Behind each drive wheel of a hospital robot, the side panel needs support from the upper frame, but a moving suspension arm leaves no way down to the floor.

- The support hangs from a lengthwise bar whose underside is 280 mm above the floor. An M8 bolt comes down through that bar and projects 19.5 mm.
- Its outer face lies 15 mm outboard of the bolt's axis. There it takes M5 panel fixings at heights of 140 and 262, and the panel's stiffening tube at 175 to 205.
- A 200 N push on the panel, right at the support, brings the full 200 N inward at the tube.
- The arm's flat top is 108 high at rest. It hinges 145 mm ahead of the bolt's axis, 55 above the floor, and passes under the inner 5 mm of the support.
- The arm needs 5 degrees of upward swing. Its rubber stop gives way under hard blows, so the support should catch it at about 6.

The length is the real decision here. At 6 degrees the arm's top, under the post's rear edge, stands at 55 + 53/cos 6° + 160 tan 6° = 125 mm. I end the post there, so it is 155 mm long. At 5 degrees nearly 3 mm of air remains, and the rubber stop does the normal work. The lower panel fixing at 140 still has bar behind it.

The section is 30 x 30 grooved aluminium profile. Half its width brings the outer face to the required 15 mm, and the groove takes both panel fixings without drilling. The stiffening tube bears flat on the same face.

The core is tapped M8, 24 deep, for the bolt from above. Both ends are tapped alike, so the post can't be fitted upside down. It is a saw cut and two threads; the square-cut lower end is the backstop.

The part in FreeCAD (millimetres):

```python
"""Hanging post, upright along z. The origin is at its middle, 202.5 above the floor."""

import FreeCAD as App
import Part
from FreeCAD import Vector

BAR, BAR_R, BAR_BORE, BAR_VOID_D, BAR_VOID_AT = 30, 2, 6.8, 4.2, 11.6
SLOT_W, SLOT_LIP, SLOT_ROOM, SLOT_STRAIGHT, SLOT_DEPTH, SLOT_FLOOR = 8.2, 2.1, 16.5, 5.1, 9, 8.7
BAR_TAP = 24
HANGING_POST_L = 155  # the hanging post ends a degree beyond the arm's range, and backs up its rubber stop
Z = Vector(0, 0, 1)
BOTH = (1, -1)


def four(x, y):
    return [(sx * x, sy * y) for sy in BOTH for sx in BOTH]


def symmetric(half):
    """A closed outline from its right half."""
    return [*half, *[(-x, y) for x, y in reversed(half)]]


def bar(length):
    h = BAR / 2
    low = -length / 2
    body = Part.makeBox(BAR, BAR, length, Vector(-h, -h, low))
    body = body.makeFillet(BAR_R, [e for e in body.Edges if e.BoundBox.ZLength > length / 2])

    points = symmetric([(SLOT_FLOOR / 2, h - SLOT_DEPTH), (SLOT_ROOM / 2, h - SLOT_STRAIGHT), (SLOT_ROOM / 2, h - SLOT_LIP), (SLOT_W / 2, h - SLOT_LIP), (SLOT_W / 2, h + 1)])
    outline = Part.makePolygon([Vector(x, y, low) for x, y in points + points[:1]])
    slot = Part.Face(outline).extrude(Z * length)
    for i in range(4):
        body = body.cut(slot.rotated(Vector(0, 0, 0), Z, 90 * i))

    body = body.cut(Part.makeCylinder(BAR_BORE / 2, length, Vector(0, 0, low)))
    for x, y in four(BAR_VOID_AT, BAR_VOID_AT):
        body = body.cut(Part.makeCylinder(BAR_VOID_D / 2, length, Vector(x, y, low)))
    return body


def frame_bar(length):
    post = bar(length)
    # tapped M8 at both ends
    for s in BOTH:
        post = post.cut(Part.makeCylinder(4, BAR_TAP, Vector(0, 0, s * length / 2), Vector(0, 0, -s)))
    return post


result = frame_bar(HANGING_POST_L)
Part.show(result)
```
